Each of a robot's six joints is locked by a pin that a spring lifts into the path of a spoked wheel. One pin should fit both joint sizes. Heights are from the seat on which the lowered pin rests.

- Guide: a 4 mm bore down from the seat, 15 mm deep, then 3.8 mm for a spring 3.4 mm across. The spring's upper end is at −14 mm with the pin lowered.
- Stroke: 3 mm up. A solenoid's 2 mm rod pushes the pin down from above and stops at 2.5 mm.
- Wheels: from 3.4 to 5.3 mm in large joints, to 4.9 mm in small ones. Spoke tips pass 2 mm short of the pin's axis.
- The recess round the seat is 9 mm across.
- Spring force is only 0.25 N when raised, so the pin must slide freely.
- Side load: about 40 N held, and an estimated 500 N for a moment when a running joint is caught.
- 9,000 a year.

The spokes pass 2 mm from the axis, just where a plain 4 mm pin would end. So the pin gets a head 7.8 mm across, which overlaps the spokes by 1.9 mm and still fits the recess.

The head is 2.5 mm high. Lowered, it stays 0.9 mm under the wheel; raised, it covers 3 to 5.5 mm, which takes in both wheels. Its flat underside rests on the seat, and its top meets the solenoid's rod.

The stem is 3.94 mm thick and 14 mm long. It has 0.06 mm of play, so that a quarter of a newton can lift it, and keeps 11 mm in the bore when raised. The 500 N blow acts about 4.4 mm above the seat and bends the stem to some 360 MPa. Hardened 42CrMo4 bears that, and its surface resists the spokes.

It is turned from bar in one chucking, hardened, then ground on the stem. A grinding wheel can't leave a square corner under the head, and with 0.03 mm of room a side, what stays there would catch on the bore's edge and hold the head off its seat. So the stem has a groove right under the head, 1 mm wide and 3.5 mm across at its bottom, turned before hardening. With the pin raised, the blow bends it there to some 285 MPa, less than at the seat. If a spoke catches the head when the pin is only 1 mm up, the groove stands just above the seat and the blow, 3.45 mm up, bends it to some 410 MPa, which the hardened steel bears too.

The model, in CadQuery:

```python
"""Brake pin."""

import cadquery as cq

EDGE = 0.3
PIN_D = 4
PIN_L = 14
PIN_HEAD = 7.8
PIN_HEAD_H = 2.5
GROOVE_D = 3.5  # under the head, where the grinding wheel runs out
GROOVE_W = 1

stem = (PIN_D - 0.06) / 2

result = (
    cq.Workplane("XY")
    .circle(PIN_HEAD / 2)
    .extrude(PIN_HEAD_H)
    .faces(">Z")
    .edges()
    .chamfer(EDGE)
    .faces("<Z")
    .workplane()
    .circle(GROOVE_D / 2)
    .extrude(GROOVE_W)
    .faces("<Z")
    .workplane()
    .circle(stem)
    .extrude(PIN_L - GROOVE_W)
    .faces("<Z")
    .edges()
    .chamfer(EDGE)
)
```
